Each of the two battery racks in an outdoor cabinet stands on four corner posts, and this one serves front left and, turned half round, rear right: 1,200 a year. Measured from the rack's middle, the back of the modules' ears and the pad, its foot plate's top is at height 91, and modules 444 wide, and 448.4 over the heads of the screws in their sides, slide in between the posts. Their ears are screwed to cage nuts for 9.5 mm square holes, 232.55 from the middle, 18.5 and 132.5 above bay levels 172, 327.6, 483.2 and 638.7. Support angles, welded on, have their outer faces 258 from the middle and are set by 4 mm pins, 28 behind the ears and 23 above each level. A cross rail is set by a 4 mm rivet 249 out at height 158, and an M6 earth bolt sits above it at 738. With one 45 kg module half drawn, a front post carries 3 x 441 / 4 + 441 / 2 = 551 N.

This post is an angle of 2 mm S235, 709 mm high, with a front leg of 34.5 mm and a side leg of 45 mm. The front leg ends 225.5 mm from the rack's middle, which leaves 3.5 mm beside a module and 1.3 mm beside its screw heads; the side leg gives the support angles a flat face to be welded to.

At 1,200 a year, with this many repeated holes, it is punched on the turret and bent once, then zinc plated with the welded rack. Where a square hole and a round one lie side by side, 122 mm² remain, so 551 N gives at most 4.5 MPa in plain compression.

Holes of 4 mm in the side leg take the jig's pins, so the angles are welded at the right height. The earth thread is drawn into a collar, because 2 mm of sheet would hold only two turns of M6; the collar makes it four. The front leg also has two further square holes per bay, a column of 5.5 mm holes and a 12 mm square window.

The part in build123d (millimetres):

```python
"""Left post. x = 0 is the rack's middle, z = 0 the pad, and y = 0 the front of the modules' ears, 2 mm before their back."""

from build123d import *

SHEET = 2
PLINTH_H = 85
FLOOR_Z = PLINTH_H + SHEET
U = 44.45
BAY_Z = [172 + k * 3.5 * U for k in range(4)]
RACK_HALF = 260
RACK_OPEN = 451
RACK_HOLES = 465.1
RACK_TOP = 800
POST_LEG, POST_HOLE_X, BOND_Z = 45, 249, 738
JIG_HOLE, JIG_Y, JIG_Z = 4, 30, 23  # pins through post and support angle set its height for welding
FOOT_T = 4
FRONT_RAIL_Z = 145
RAIL_RIVET_Z, RAIL_RIVET_HOLE = 13, 4.3  # two rivets through the front rail set the width of the rack for welding
POST_WINDOW, POST_WINDOW_AT = 12, (245, 135)
MODULE_H = 151
EAR_HOLE = 57
X, Y, Z = Vector(1, 0, 0), Vector(0, 1, 0), Vector(0, 0, 1)
UP = (Align.CENTER, Align.CENTER, Align.MIN)
CUT = Mode.SUBTRACT


def rounds(centres, d):
    with BuildSketch() as sketch:
        with Locations(*centres):
            Circle(d / 2)
    return sketch.sketch


def oblongs(centres, w, h, r=0):
    with BuildSketch() as sketch:
        with Locations(*centres):
            RectangleRounded(w, h, r) if r else Rectangle(w, h)
    return sketch.sketch


def folded(path, t, inside=None):
    """The section of a sheet t thick that lies on the left of path. Its bends have an inside radius of t, if none is given."""
    points, inside = [Vector(*p) for p in path], inside or t
    ways = [(b - a).normalized() for a, b in zip(points, points[1:])]
    lefts = [Z.cross(way) for way in ways]
    other = [p + (a + b) * (t / (1 + a.dot(b))) for p, a, b in zip(points, lefts[:1] + lefts, lefts + lefts[-1:])]
    bends = [(q, p) if a.cross(b).Z > 0 else (p, q) for p, q, a, b in zip(points[1:], other[1:], ways, ways[1:])]
    with BuildSketch() as sketch:
        Polygon(*points, *reversed(other), align=None)
        for corners, r in zip(zip(*bends), (inside, inside + t)):
            fillet([sketch.vertices().sort_by_distance(corner)[0] for corner in corners], r)
    return sketch.sketch


def prism(sketch, axis, start, end, mode=Mode.ADD):
    """Extrudes a sketch along "x", "y" or "z". The sketch's coordinates are the other two, in that order."""
    plane, way = {"x": (Plane.YZ, X), "y": (Plane.XZ, Y), "z": (Plane.XY, Z)}[axis]
    extrude(sketch.moved(Pos(way * start) * plane.location), amount=abs(end - start), dir=way * (end - start), mode=mode)


def holes(centres, d, axis, start, end):
    prism(rounds(centres, d), axis, start, end, CUT)


def collars(places, d, t):
    """Extruded and tapped holes. Each place lies on the sheet, its z the way the collar is drawn."""
    with Locations(*places):
        Cylinder((d + t) / 2, COLLAR_H[d], align=UP)
        Cylinder(d / 2, 2 * t, mode=CUT)


def row(count, pitch, middle=0):
    return [middle + (k - (count - 1) / 2) * pitch for k in range(count)]


def grid(us, vs):
    return [(u, v) for u in us for v in vs]


COLLAR_H = {3: 1.2, 4: 1.4, 5: 1.8, 6: 2, 8: 3.4}


def make_right_post():
    """19 inch post: 9.5 mm square holes, 465.1 apart across the rack."""
    with BuildPart() as part:
        prism(folded([(RACK_OPEN / 2, SHEET), (RACK_HALF, SHEET), (RACK_HALF, SHEET + POST_LEG)], SHEET), "z", FLOOR_Z + FOOT_T, RACK_TOP)
        heights = [z for bay in BAY_Z for z in row(4, 2 * EAR_HOLE / 3, bay + MODULE_H / 2)]
        prism(oblongs(grid([RACK_HOLES / 2], heights), 9.5, 9.5), "y", 0, 2 * SHEET, CUT)
        prism(oblongs([POST_WINDOW_AT], POST_WINDOW, POST_WINDOW), "y", 0, 2 * SHEET, CUT)
        holes([(POST_HOLE_X, BOND_Z + k * U) for k in range(-14, 2) if k not in (-13, 0)], 5.5, "y", 0, 2 * SHEET)
        holes([(POST_HOLE_X, FRONT_RAIL_Z + RAIL_RIVET_Z)], RAIL_RIVET_HOLE, "y", 0, 2 * SHEET)
        holes([(JIG_Y, z + JIG_Z) for z in BAY_Z], JIG_HOLE, "x", RACK_HALF - SHEET, RACK_HALF)
        collars([facing((POST_HOLE_X, 2 * SHEET, BOND_Z), Y)], 6, SHEET)  # earth bolt
    return part.part


def facing(point, way, across=None):
    """A place at point whose z runs along way."""
    return Plane(point, across or (Y if abs(way.X) > 0.5 else X), way).location


with BuildPart() as part:
    mirror(make_right_post(), Plane.YZ)

result = part.part
```
